This part carries the inner pivot of a suspension rocker on a low transport robot. Take the pivot axis as datum.

The frame's base plate lies 60 mm below the axis. A box tube, 60 wide and 80 high with 8 mm corners, stands on that plate; its front face is 110 mm behind the axis. Both are steel and can be welded to. The pivot pin has a 20 mm tail with an M20 nut, and its 25 mm shoulder bears on your outboard face. The rocker's arm, 20 mm thick, runs 6 mm from that face on a self-aligning bearing. Ahead, the rocker's beam starts 85 mm from the axis.

At the hardest laden braking the pin pushes up with 5 kN and fore and aft with 1 kN. The rocker swings by about 2 degrees. The place is dry and indoors. Two per robot make 1,000 a year.

The pin stands out to one side, so its load twists the plate as well as lifting it. That asks for thickness: 15 mm of S355, laser-cut. The load acts 23.5 mm from mid-plate, so 5 kN gives 118 Nm. At the weakest level, which cuts both the 72 × 44 mm window and the pin's hole, 53 mm of width remains, and the bending stress is 59 MPa.

The foot is 140 mm long and welds to the base plate; the rear edge butts against the tube. A hook reaches 52 mm over the tube, as far as its rounded corner. The pin's upward push tips the cheek's front up and the hook's tail down. The hook's seat is 1 mm higher than the tube's nominal top, for tubes at the top of their tolerance, so the tail doesn't rest on the tube by itself. A 5 mm fillet weld along each side of the hook must bridge that gap; it carries the tail's push into the tube, and spares the front end of the foot's weld.

The 20 mm hole is reamed before welding. The self-aligning bearing accepts the small tilt that the welds leave.

CAD program (CadQuery, mm):

```python
"""Pivot cheek, drawn lying flat about the pivot axis: x points to the rear, y up."""

import cadquery as cq

WHEEL_D = 180
AXLE_Z = WHEEL_D / 2
BASE_Z, BASE_T = 25, 5
FLOOR = BASE_Z + BASE_T
TUBE_W = 60
TUBE_H = 80
TUBE_CORNER = 8
STOCK_PLAY = 1                                                   # the hook passes over a tube at the top of its tolerance (EN 10219, 1% over)
CROSS_TUBE_Y = -120
PIVOT_Y = -260
CHEEK_T = 15
CHEEK_NOSE = 30
CHEEK_WINDOW = (72, 44, 12)
PIVOT_THREAD = 20

foot, tube, seat = FLOOR - AXLE_Z, CROSS_TUBE_Y - TUBE_W / 2 - PIVOT_Y, FLOOR + TUBE_H + STOCK_PLAY - AXLE_Z
hook = tube + TUBE_W - TUBE_CORNER

window = (
    cq.Workplane("XY")
    .moveTo(tube - CHEEK_WINDOW[0] / 2 - 12, foot + CHEEK_WINDOW[1] / 2 + 18)
    .rect(CHEEK_WINDOW[0], CHEEK_WINDOW[1])
    .extrude(CHEEK_T)
    .edges("|Z")
    .fillet(CHEEK_WINDOW[2])
)

cheek = (
    cq.Workplane("XY")
    .polyline([
        (-CHEEK_NOSE, foot),
        (tube, foot),
        (tube, seat),
        (hook, seat),
        (hook, seat + 8),
        (tube - 10, seat + 20),
        (-CHEEK_NOSE / 2, CHEEK_NOSE),
        (-CHEEK_NOSE, CHEEK_NOSE / 2),
    ])
    .close()
    .moveTo(0, 0)
    .circle(PIVOT_THREAD / 2)
    .extrude(CHEEK_T)
    .cut(window)
)

result = cheek
```
